A robot joint's output hub, of 7075 aluminium, turns at up to 35 rpm in a crossed roller bearing that takes a 62 N m tilting moment, and this part holds the bearing's inner ring (steel, 8 mm wide, 50 mm bore, 57.4 mm outside) on the hub. Rearwards from that ring's rear face, the hub has an M50 x 0.75 thread 3.2 mm long; the bearing's fixed outer ring begins at 58.6 mm diameter, and a fixed flange leaves a 62 mm bore that ends 4.2 mm behind the face. It works in grease, is tightened from behind before the flange goes on, and is needed 1,000 times a year.

With 4.2 mm of depth, a plain threaded ring is the shape that fits. It is 3.2 mm thick, uses the whole thread and leaves 1 mm to the flange.

The outside is 56 mm, so the nut bears on the inner ring and cannot touch the outer one. 7075-T6 expands with the hub, so warming does not change the thread's fit. It does ease the clamp: over 40 K the hub outgrows the steel ring by 12 × 10⁻⁶ × 8 × 40 = 0.004 mm, which can use up the nut's grip. Thread locker must therefore keep the nut from turning; it goes on degreased threads and cures before the grease goes in. If the tilting moment's peak edge load acted all round, it would be 4 × 62 / 0.05 = 5 kN. Over a thread area of π × 50 × 3.2 × 0.5 = 251 mm² that is 20 MPa, which is low for this alloy.

Four round notches in the rim take a socket wrench from behind. They are 1.2 mm deep and leave 1.8 mm outside the thread. The ring is turned and threaded, then notched.

CAD program (FreeCAD, mm):

```python
"""Ring nut."""

import FreeCAD as App
import Part
from FreeCAD import Vector

EDGE = 0.3
ROLLER_BORE = 50
NUT_D, NUT_T, NUT_SLOTS, NUT_SLOT_W, NUT_SLOT_DEPTH = 56, 3.2, 4, 5, 1.2

nut = Part.makeCylinder(NUT_D / 2, NUT_T, Vector(0, 0, -NUT_T))
nut = nut.makeChamfer(EDGE, [e for e in nut.Edges if isinstance(e.Curve, Part.Circle)])
nut = nut.cut(Part.makeCylinder(ROLLER_BORE / 2, NUT_T + 2, Vector(0, 0, -NUT_T - 1)))

# notches for the socket wrench
slot = Part.makeCylinder(
    NUT_SLOT_W / 2,
    NUT_T + 2,
    Vector(NUT_D / 2 - NUT_SLOT_DEPTH + NUT_SLOT_W / 2, 0, -NUT_T - 1),
)
nut = nut.cut([slot.rotated(Vector(0, 0, 0), Vector(0, 0, 1), k * 360 / NUT_SLOTS) for k in range(NUT_SLOTS)])

result = nut
Part.show(result)
```
